On top of a dispenser, a screw adjusts the dose. This cover hides it and keeps it from turning. Depths are from the seat's top face, and offsets from the screw's axis, all in one direction.

- Seat: a recess 19.8 mm in diameter and 1.3 mm deep, centred 5.5 mm off the axis. A window at 9.5 mm offset measures 3 mm along the offset and 4.4 mm across it. It passes through to an underside at 3.8 mm depth.
- Screw: its end is 3 mm deep, and moves 1.5 mm up or down with calibration. It has a hexagon socket, 4.15 mm across flats and 8 mm deep.
- The cover lies flush, stays on in handling, and comes out with a pin when the user recalibrates.
- The lock must work at every height of the screw.
- Steam at 121 °C. One per dispenser, 20,000 a year.

A round disc centred on the screw could turn with it. This one lies in a recess 5.5 mm off the axis, so it cannot, and a peg fixed to it holds the screw.

The peg is a 4 mm hexagon, 6 mm long. It slides in the socket as the screw's height changes, and still enters 2.8 mm at the lowest setting. The hexagon fits in six positions a turn, which sets the step of the adjustment.

The disc is 19.5 mm in diameter and 1.3 mm thick, flush with the seat. Two legs, 0.8 mm thick, pass through the window. Their ramps stand out 0.24 mm each and catch under the seat. Because the catch faces slope, the legs give way when a pin in the 2 mm hole between them prises the disc up.

PP suits thin legs that flex at each calibration. The cover is injection moulded, parted at the disc's underside. The ramps are undercuts there, so the core between the legs must draw first; the legs can then spring inward by 0.24 mm each and leave the mould. A 2 mm hole up the peg keeps the top from sinking.

The model, in CadQuery:

```python
"""Calibration cover. Its peg slides in the screw's socket; its disc, being off centre, keeps the screw from turning.

The origin is on the screw's axis at the disc's underside, 1.3 mm below the seat's top face; z points up, and x along the offsets.
"""

import math
import cadquery as cq

DRAFT = 0.6
DISC_D = 19.5
DISC_T = 1.3
DISC_X = 5.5
PRY_X, PRY_D = 9.5, 2
LEG_OUT, LEG_T, LEG_HALF, LEG_L, RAMP = 2.2, 0.8, 1.2, 2.6, 0.24
ADJUST_HEX = 4

inside, crest = LEG_OUT - LEG_T, LEG_OUT + RAMP

disc = cq.Workplane("XY").center(DISC_X, 0).circle(DISC_D / 2).extrude(DISC_T)
peg = (
    cq.Workplane("XY")
    .polygon(6, ADJUST_HEX / math.cos(math.radians(30)))
    .extrude(-6, taper=DRAFT)
)
cover = disc.union(peg).faces("<Z").workplane(origin=(0, 0, -6)).hole(2, 6)

# A pin prises it out by this hole, between the two ramped legs that hold it
cover = cover.faces(">Z").workplane(origin=(PRY_X, 0, DISC_T)).hole(PRY_D, DISC_T)
leg = (
    cq.Workplane("YZ", origin=(PRY_X, 0, 0))
    .polyline([
        (inside - 0.1, 0),
        (LEG_OUT, 0),
        (LEG_OUT, -LEG_L),
        (crest, -LEG_L - 0.5),
        (crest, -LEG_L - 0.7),
        (LEG_OUT - 0.1, -LEG_L - 1.7),
        (inside, -LEG_L - 1.7),
    ])
    .close()
    .extrude(LEG_HALF, both=True)
)

result = cover.union(leg).union(leg.mirror("XZ"))
```
